Design the shrouded housing that receives a ten-way ribbon socket to IEC 60603-13 on the main board of a power module. It must guide the socket on, allow it in one way round only, and protect the pins.

Origin: the centre of the pin field, on the board's top. The pins are 0.64 mm square, two rows of five at 2.54 mm, with the rows along y. Their tips stand 8.4 mm above the board, and the socket needs 6 mm of bare pin. It also needs a well of 6.5 x 17.9 mm and a 4.5 mm wide slot for its key, in the middle of the side toward -x.

The cover above has a window from x -7.7 to 4.8 and y -11.5 to 11.5, with its underside 12.4 mm up. The pins are soldered below. 1,000 modules a year, each with one.

The socket fixes the well, and the pins fix its floor: 8.4 - 6 = 2.4 mm thick. That floor also holds the ten pins upright in 0.64 mm square holes.

Walls of 1.2 mm make the housing 8.9 x 20.3 mm. It lies within the window, with 0.35 mm to spare at the nearest edge, so the socket comes straight down onto it. The rim is 9 mm above the board. That puts it 0.6 mm above the pin tips, so a misplaced socket meets plastic first, and it stays 3.4 mm under the cover. A 0.4 mm chamfer inside the rim leads the socket in.

The key slot is cut through the -x wall from the floor to the rim, so a socket turned round meets solid wall. The material is glass-filled PBT, which stands the heat of soldering. It is a catalogue moulding, as 1,000 a year would not carry a mould.

The model, in CadQuery:

```python
"""Box header."""

import cadquery as cq

grid = 2.54
box_w = 8.9
box_len = 20.3
box_h = 9
box_floor = 2.4
box_pin = 0.64
box_pins = [(i * grid / 2, j * grid) for j in (2, 1, 0, -1, -2) for i in (-1, 1)]

cavity = (
    cq.Workplane("XY", origin=(0, 0, box_floor))
    .rect(box_w - 2.4, box_len - 2.4)
    .extrude(box_h)
)
# polarising slot
slot = cq.Workplane("XY", origin=(-box_w, 0, box_floor)).box(
    box_w, 4.5, box_h, centered=(False, True, False)
)
pin_holes = (
    cq.Workplane("XY")
    .pushPoints(box_pins)
    .rect(box_pin, box_pin)
    .extrude(box_floor)
)

# inner edges of the rim
rim = cq.selectors.BoxSelector(
    (-box_w / 2 + 0.6, -box_len / 2 + 0.6, box_h - 0.1),
    (box_w / 2 - 0.6, box_len / 2 - 0.6, box_h + 0.1),
)

result = (
    cq.Workplane("XY")
    .box(box_w, box_len, box_h, centered=(True, True, False))
    .cut(cavity)
    .edges(rim)
    .chamfer(0.4)
    .cut(slot)
    .cut(pin_holes)
)
```
